A control board, 160 x 100 x 1.6 mm, must stand upright on the floor of a contactor's drive box and stay firm when the drive slams. Two M5 studs, 80 mm apart, rise from the floor; from the point midway between them, the board's rear face lies 10 mm to the rear and its centre 77 mm up, with M4 screw points at 74 mm to either side and 44 mm above and below that centre. Its solder side needs at least 5 mm of air to metal. Screw heads of the frame stand 28 mm behind the studs. Hands and tools come from the front only. Yearly number: 500.

One bend turns a sheet into foot and back wall, stiff enough at 3.04 mm for a light board that gets knocked. S235 is laser cut, bent, tumbled and zinc plated.

The foot points forward, under the board, so both nuts can be reached from the front. It is 32 mm deep and has 5.5 mm holes for the studs.

The wall's rear face stands 22 mm behind the studs, 6 mm clear of the frame's screw heads. It is 166 mm wide and 130 mm high, which covers the board with 3 mm to spare at each side and at the top.

Four 7.1 mm holes take press-in standoffs, 12 mm long including the wall. They leave 9 mm of air behind the board, and need no nuts at the back, where no hand could hold them.

CAD program (OpenSCAD, mm):

```openscad
// Board carrier. The origin lies on the floor at the wall's rear face, 22 mm behind the point midway between the studs; y runs to the rear and z up.
// BOARD_X, BOARD_Z, CARRIER_Y and CARRIER_STUDS are places in the whole contactor, whose z = 0 is the underside of its floor, one SHEET lower.

$fn = 96;

SHEET = 3.04;
BEND_R = 3;
BOARD_X = 220;
BOARD_Z = 80;
BOARD_L = 160;
BOARD_W = 100;
BOARD_HOLES = [for (sx = [-1, 1], sz = [-1, 1]) [sx * 74, sz * 44]];
CARRIER_Y = -44;
STANDOFF_D = 7.1;
CARRIER_STUDS = [for (s = [-1, 1]) [BOARD_X + s * 40, CARRIER_Y - 22]];
eps = 0.1;

// Points of an arc about c, from angle a to angle b.
function arc(c, r, a, b, steps = $fn / 4) =
    [for (i = [0:steps]) let (w = a + (b - a) * i / steps) c + r * [cos(w), sin(w)]];

// The section of a bent sheet: a foot along -x and a wall up y, with the outer corner at the origin.
module folded(foot, wall, t, r) {
    bend = [-r - t, r + t];
    polygon(concat(
        [[-foot, 0]],
        arc(bend, r + t, -90, 0),
        [[0, wall], [-t, wall]],
        arc(bend, r, 0, -90),
        [[-foot, t]]
    ));
}

module carrier() {
    difference() {
        rotate([90, 0, 90])
            linear_extrude(BOARD_L + 6, center = true)
                folded(32, BOARD_Z + BOARD_W / 2, SHEET, BEND_R);

        for (p = BOARD_HOLES)
            translate([p.x, eps, BOARD_Z - SHEET + p.y])
                rotate([90, 0, 0])
                    cylinder(d = STANDOFF_D, h = SHEET + 2 * eps);

        for (p = CARRIER_STUDS)
            translate([p.x - BOARD_X, p.y - CARRIER_Y, -eps])
                cylinder(r = 2.75, h = SHEET + 2 * eps);
    }
}

carrier();
```
